To set the encoder of a robot's column axis, a fitter lines up the turret with the base by a flat setting blade 6.35 mm wide. This part is the base's half of that mark. Heights are from the base's sole.

- It sits on the flat front face of an iron post, 184 mm from the column's axis. The face is 20 mm wide at 124 mm up and narrows to 17.8 mm at its top, 178 mm up.
- The post has M4 threads on its centre line at heights 136 and 158 mm.
- The turret's half is a 6.35 mm slot, 3 mm deep and open to the front, in the underside of a block that passes 185 mm up. The blade stands upright against the post and must enter both.
- Nothing may touch the passing block.
- Metal dust, coolant splash, and years between uses.
- Yearly need: 1,000.

The mark must keep its width for years, so it has no paint or plating to build up or wear off. That points to bare stainless steel, laser-cut from 1.9 mm sheet.

The plate is 16 x 50 mm and stays within the post's narrowest width. Its top edge is 177 mm up, 8 mm below the passing block. A notch 6.5 mm wide and 6 mm deep opens upward and to the front there. The turret's slot is too shallow for the blade to be lowered in, so a blade 15 mm long is pushed in from the front, into notch and slot at once. All corners are R1, and about 4 mm of straight flank remains to guide the blade.

A 6.35 mm notch would leave the blade no play. A laser holds about ±0.1 mm, so many plates would come out too narrow, by up to 0.1 mm. The notch is therefore drawn 0.15 mm wider than the blade. It comes out 6.4 to 6.6 mm wide, and the blade stands at most 0.13 mm off its middle.

An error of 0.1 mm at the notch is 0.1 / 185 rad, or 0.03° of the axis; the blade's 0.13 mm is 0.04°. The two 4.5 mm holes let the plate shift by 0.25 mm, so it is set once with the blade before its screws are locked.

CAD program (build123d, mm):

```python
"""Zero plate. The origin is the middle of its back, 152 mm above the base's sole and 184 mm from the column's axis; y points up, z away from the post."""

import math
from typing import NamedTuple
from build123d import *

X = Vector(1, 0, 0)
Y = Vector(0, 1, 0)


def facing(normal, x=0, y=0, z=0):
    """A work plane square to one of the main axes."""
    return Plane((x, y, z), x_dir=Y if normal.X else X, z_dir=normal)


FLOOR = Pos(0, 0, 21)  # height of the base's sole in the whole robot; it does not shape this part
THIN_SHEET = 1.9
METRIC = {3: (0.5, 3.4, 5.5, 2.5, 6.5), 4: (0.7, 4.5, 7, 3, 8), 5: (0.8, 5.5, 8.5, 4, 10), 6: (1, 6.6, 10, 5, 11),
          8: (1.25, 9, 13, 6, 14.5), 10: (1.5, 11, 16, 8, 18), 12: (1.75, 13.5, 18, 10, 20), 20: (2.5, 22, 30, 17, 34)}
POST_X = 184
ZERO_PLATE, ZERO_Z = (16, 50), 152


class Bolts(NamedTuple):
    """A row of screws. The thread begins on face, in the link's frame; the heads, or their washers, bear grip above it."""
    body: str
    link: Location
    face: Plane
    spots: list
    m: int
    length: float
    grip: float
    norm: str = "ISO4762"
    washer: float = 0

    @property
    def size(self):
        return f"{self.norm} M{self.m}x{self.length}"

    @property
    def depth(self):
        return self.length - self.grip - self.washer + 1.5 * METRIC[self.m][0]

    @property
    def seat(self):
        return self.face.offset(self.grip)

    def on(self, face):
        """The same row, seen in the frame of a piece."""
        return self._replace(face=face)


BUTTON = "ISO7380"
ZERO_BOLTS = Bolts("base", FLOOR, facing(X, POST_X, 0, ZERO_Z), [(0, -16), (0, 6)], 4, 8, THIN_SHEET, BUTTON)
ZERO_W = 6.35  # the setting blade
EASY = 0.15  # its play in the notch, more than a laser's 0.1 mm
CUT = Mode.SUBTRACT


def outline(points, radius=0):
    face = Face(Wire.make_polygon([(x, y, 0) for x, y in points]))
    if face.normal_at().Z < 0:
        return outline(points[::-1], radius)
    return face.fillet_2d(radius, face.vertices()) if radius else face


def disc(d, at=(0, 0)):
    return Face(Wire.make_circle(d / 2, Plane((*at, 0))))


def pad(sketch, start, end, on=Plane.XY, mode=Mode.ADD, draft=0):
    """Extrudes a sketch between two heights over a plane; with draft it narrows toward the end."""
    faces = [on.offset(start) * f for f in sketch.faces()]
    if draft:
        way = on.z_dir * (end - start)
        faces = [f if f.normal_at().dot(way) > 0 else -f for f in faces]
    return extrude(faces, abs(end - start), dir=on.z_dir * math.copysign(1, end - start), taper=draft, mode=mode)


def holes(face, spots, d, depth):
    extrude([face * disc(d, p) for p in spots], depth, dir=-face.z_dir, mode=CUT)


def cleared(bolts, sunk=0):
    """Clearance holes, with a counterbore so deep."""
    holes(bolts.seat, bolts.spots, METRIC[bolts.m][1], bolts.grip)
    if sunk:
        holes(bolts.seat.offset(sunk), bolts.spots, METRIC[bolts.m][4], sunk)


w, h, slot = ZERO_PLATE[0] / 2, ZERO_PLATE[1] / 2, (ZERO_W + EASY) / 2
with BuildPart() as plate:
    pad(outline([(-w, -h), (w, -h), (w, h), (slot, h), (slot, h - 6), (-slot, h - 6), (-slot, h), (-w, h)], 1), 0, THIN_SHEET)
    cleared(ZERO_BOLTS.on(Plane.XY))

result = plate.part
```
